- Holds a solar charge board and a battery protection module in a bay of a drone's wing, reached from underneath.
- Datum: wing section nose, y aft, z up; x from the bay's middle. All mm.
- Ribs: faces at x = ±31.
- Wing underside: z = -7.7 at y = 124, rising straight to -3.6 at y = 231. Film is glued round the opening, and a taped cover closes it.
- Board: 56 × 64 × 1.6, top face at z = 3.1, y = 162 to 226. Holes at x = ±24.5, y = 186 and 222.5, for 2.2 × 6.5 tapping screws from below.
- Module: 38 × 16 × 4, centred at x = 8, y = 138, top at z = 0.5.
- Both must pass out through the opening.
- Leads cross above, from y = 115 to 155.
- Air to 45 °C; light boards, 3 g.
- 6 a year.

One piece has to be a window frame, a set of screw posts and a shelf at three heights. Printed in nylon powder, it needs no tool and no joints.

The frame fills the 62 mm between the ribs. Its side walls are 2.4 mm, which leaves an opening of 57.2 mm, so the 56 mm board passes with 0.6 mm to spare each side. The opening runs from y = 128 to 227. At its ends are 4 mm rims, only 2.4 mm high, that give the film an edge to stick to and leave the space above free for leads.

Four lugs reach in from the walls and start at z = 3.1, on the board's top face. They are 5.5 mm high with 1.7 mm pilot holes; a 6.5 mm screw enters 4.9 mm. A 2.4 mm shelf across the front gives the module a flat face to be stuck under.

The model, in CadQuery:

```python
"""Tracker carrier. A frame between two ribs, open underneath. The tracker hangs on its four lugs, and the protection module under its shelf."""

import math
import cadquery as cq

CHORD = 305
WING_LOWER = [(4, 52), (16, 25), (130, 10), (500, 5.2)]  # radius and turn of each arc, from the nose
RIB_PITCH = 64
RIB_T = 2
SPAR_Y = 90
BOARD_T = 1.6
PILOT_D = 1.7
TRACKER_Y = 194
TRACKER_Z = 1.5
TRACKER_HOLES = [(x, y) for x in (-24.5, 24.5) for y in (-8, 28.5)]
BAY_Y, BAY_RIM, CARRIER_T, CARRIER_LUG = (128, 227), 4, 2.4, 5.5
BAY_W = RIB_PITCH - RIB_T - 2 * CARRIER_T
GUARD, GUARD_AT = (38, 16, 4), (8, 138, -3.5)


def sin(degrees):
    return math.sin(math.radians(degrees))


def cos(degrees):
    return math.cos(math.radians(degrees))


def tan(degrees):
    return math.tan(math.radians(degrees))


def underside(y, depth=0):
    """A point on the wing's underside, or at a depth inside it, aft of the arcs where it runs out straight."""
    arcs_y, arcs_z, heading = 0, 0, 90
    for radius, turn in WING_LOWER:
        arcs_y += radius * (sin(heading) - sin(heading - turn))
        arcs_z -= radius * (cos(heading - turn) - cos(heading))
        heading -= turn
    return y, arcs_z - (y - arcs_y) * tan(heading) + depth / cos(heading)


width, shelf, lugs = RIB_PITCH - RIB_T, GUARD_AT[2] + GUARD[2], TRACKER_Z + BOARD_T
front, rear = underside(BAY_Y[0] - BAY_RIM), underside(BAY_Y[1] + BAY_RIM)

cheek = (
    cq.Workplane("YZ")
    .polyline([front, rear, (rear[0], lugs), (front[0], lugs)])
    .close()
    .extrude(width / 2, both=True)
)
bay = cq.Workplane(origin=(0, sum(BAY_Y) / 2, 0)).box(BAY_W, BAY_Y[1] - BAY_Y[0], 30)

# the ends of the frame are only a skin along the underside
above_skin = (
    cq.Workplane("YZ")
    .polyline([underside(SPAR_Y, CARRIER_T), underside(CHORD, CARRIER_T), underside(CHORD, 20), underside(SPAR_Y, 20)])
    .close()
    .extrude(BAY_W / 2, both=True)
)
piece = cheek.cut(bay).cut(above_skin)

piece = piece.union(
    cq.Workplane(origin=(0, GUARD_AT[1], shelf)).box(BAY_W, GUARD[1] - 4, CARRIER_T, centered=(True, True, False))
)

for x, y in TRACKER_HOLES:
    y += TRACKER_Y
    side = math.copysign(width / 2, x)
    tip = x - math.copysign(2.6, x)
    lug = (
        cq.Workplane(origin=(0, 0, lugs))
        .moveTo(side, y - 2.6)
        .lineTo(x, y - 2.6)
        .threePointArc((tip, y), (x, y + 2.6))
        .lineTo(side, y + 2.6)
        .close()
        .moveTo(x, y)
        .circle(PILOT_D / 2)
        .extrude(CARRIER_LUG)
    )
    piece = piece.union(lug)

result = piece
```
